Round the edge of a pressed glass lid runs a groove, 82 mm in diameter at its root, 87 mm at its upper lip and 93 mm at the flange below; this part grips it and joins the lid to the jar's hinge and latch. From the groove's middle on the lid's axis, two fixed 2.3 mm hinge pins lie 56.3 mm behind and 21.7 mm down, reaching inward from 14.5 to 6 mm either side of centre, and the lid must swing back 180° on them without dropping out of place. In front, a 2.3 mm catch bar, with 24 mm free between its legs, pulls down 53.6 mm from the axis, level with the groove, and must not slip off outward. The worst pull is 192 N at the latch and 150 N at the hinge; the glass varies by 1%, the jar is boiled, and 500,000 are made yearly.

One length of 2.3 mm spring-hard 301 stainless does all three jobs, bent on a CNC wire former. The band lies in the groove and is open at the back, so it can be sprung over the lid.

Behind, each upright ends in a hook of 2.8 mm centre-line radius, 3.3 mm inside for a 2.3 mm pin. The hook wraps 225° and then closes to a 1.3 mm waist, too narrow for the pin, so the lid can turn but not slide down.

In front the wire forms a U-shaped tongue about 23 mm wide, which fits between the catch's legs. Under the shut latch it dips on an 8 mm radius where the bar bears, then rises nearly 3 mm to its tip, and that keeps the bar from slipping off.

The latch's pull acts 12.7 mm out from the band: 96 × 12.7 / 1.19 = 1,020 MPa at the tongue's root. Yield is near 1,400 MPa, so it springs back.

The model shows the wire as it is formed. The 5 mm radius bends, 3.9 mm out from the band's corners, are flatter than under the shut latch: by 15.5° at the tongue, whose legs so leave the band all but level, and by 12° behind. Shutting the latch twists the band and brings the hooks and the tongue to the pins and the bar. Formed to its shut shape, the wire would lack its share of the spring that presses the lid onto its rubber ring: about 2.4 mm at the catch bar and 2.5 mm at the hinge pins.

The model, in FreeCAD:

```python
"""Lid wire, drawn as it is formed; its points are given as the shut latch holds them."""

import FreeCAD as App
import Part
from FreeCAD import Vector
from math import asin, atan2, cos, hypot, pi, radians, sin, tan

RING_T = 2
RING_Z = 177
BAND_Z = 160.5
GROOVE_R, GROOVE_Z = 41, 6.2
WIRE, END_CHAMFER = 2.3, 0.3
BEND = 3.3  # centre-line radius of the corners at the tongue's tip
PLAY = 0.02  # between wires that bear on each other
RUN, ROOT_R = 5, 4.5  # from the end of a band's arc to the corner of its leg, and that corner's radius
LEVEL, FLEX_R = 3.9, 5  # each leg leaves its band level, then bends the way that the clamp pulls it
FLEX, TONGUE_FLEX = 12, 15.5  # behind and in front, these bends are formed so many degrees flatter; the clamp takes that up by twisting the band
HINGE_X = -56.3
HINGE_RISE = 3
LID_BAND_R = GROOVE_R + WIRE / 2
HOOK_Y, HOOK_R, HOOK_TAIL, HOOK_SPLAY = 11.2, 2.8, 8.5, 5
HOOK_WRAP, HOOK_WAIST = 225, 1.7  # each hook closes over its pin, so that the lid can't slide down
LEG_Y, LEG_H, LEG_LEAN, KNEE_R = 13, 17.5, 4, 11
TONGUE_Y, DIP, DIP_R, TIP = 11.3, Vector(55.3, 10.4, -2.8), 8, Vector(61.7, 9.4, 0.6)


def band(radius, hinge_y, latch_y):
    """The corners of half a band with its two level legs, from the hinge side to the latch side."""
    reach, lead = hypot(radius, RUN), atan2(RUN, radius)
    first, last = pi - asin(hinge_y / reach), asin(latch_y / reach)
    apex = radius / cos((first - last) / 2 - lead)
    corners = [Vector(r * cos(a), r * sin(a), 0) for r, a in ((reach, first), (apex, (first + last) / 2), (reach, last))]
    level = Vector(LEVEL, 0, 0)
    return [corners[0] - level, *corners, corners[-1] + level]


def way(angle, splay=0):
    """A direction, turned toward +x from straight down by angle, and leaning to +y by splay."""
    a, s = radians(angle), radians(splay)
    return Vector(sin(a) * cos(s), sin(s), -cos(a) * cos(s))


def fillet_polyline(points, radii):
    """The edges of an open polyline in space, with an arc of its own radius at each corner."""
    edges, start = [], points[0]
    for before, corner, after, radius in zip(points, points[1:], points[2:], radii):
        back, ahead = (before - corner).normalize(), (after - corner).normalize()
        half_angle = back.getAngle(ahead) / 2
        setback = radius / tan(half_angle)
        enter, leave = corner + back * setback, corner + ahead * setback
        middle = corner + (back + ahead).normalize() * (radius / sin(half_angle) - radius)
        edges += [Part.LineSegment(start, enter).toShape(), Part.Arc(enter, middle, leave).toShape()]
        start = leave
    return edges + [Part.LineSegment(start, points[-1]).toShape()]


def across(point):
    """Where a wire from this point crosses the middle plane."""
    return Vector(point.x, 0, point.z)


def released(point, bend, angle):
    """Where a point lies before the latch pulls it, turned by angle about its leg's bend, in the sense of way."""
    a, out = radians(angle), point - bend
    return bend + Vector(out.x * cos(a) - out.z * sin(a), out.y, out.x * sin(a) + out.z * cos(a))


LID_BAND = band(LID_BAND_R, LEG_Y, TONGUE_Y)
LID_Z = RING_Z + RING_T
LID_WIRE_Z = LID_Z + GROOVE_Z
HINGE = Vector(HINGE_X, 0, BAND_Z + HINGE_RISE)


def lid_wire_half():
    """Tail, waist, hook round the hinge pin, leg, band and tongue."""
    down, inward = way(-LEG_LEAN - FLEX, -HOOK_SPLAY), way(90 - LEG_LEAN - FLEX)
    bottom = HINGE + Vector(0, HOOK_Y, -WIRE - PLAY - LID_WIRE_Z)
    centre = released(bottom - way(0, -HOOK_SPLAY) * HOOK_R, LID_BAND[0], -FLEX)
    dip, tip = (released(p, LID_BAND[-1], TONGUE_FLEX) for p in (DIP, TIP))

    def on_hook(angle):
        a = radians(angle)
        return centre + (down * sin(a) - inward * cos(a)) * HOOK_R

    hook_start, hook_end = on_hook(0), on_hook(HOOK_WRAP)
    wrap = radians(HOOK_WRAP)
    waist = hook_end + (inward * sin(wrap) + down * cos(wrap)) * HOOK_WAIST

    tail = fillet_polyline([waist - down * HOOK_TAIL, waist, hook_end], [HOOK_R])
    hook = Part.Arc(hook_end, on_hook(HOOK_WRAP / 2), hook_start).toShape()
    leg = fillet_polyline(
        [hook_start, hook_start - down * LEG_H, *LID_BAND, dip, tip, across(tip)],
        [KNEE_R, FLEX_R, ROOT_R, LID_BAND_R, ROOT_R, FLEX_R, DIP_R, BEND],
    )
    return [*tail, hook, *leg]


half = lid_wire_half()
path = Part.Wire(half + [e.mirror(Vector(0, 0, 0), Vector(0, 1, 0)) for e in reversed(half)])

first = half[0].FirstParameter
profile = Part.Wire([Part.makeCircle(WIRE / 2, half[0].valueAt(first), half[0].tangentAt(first))])
wire = path.makePipeShell([profile], True, False)
ends = [e for f in wire.Faces if isinstance(f.Surface, Part.Plane) for e in f.Edges]
result = wire.makeChamfer(END_CHAMFER, ends)
Part.show(result)
```
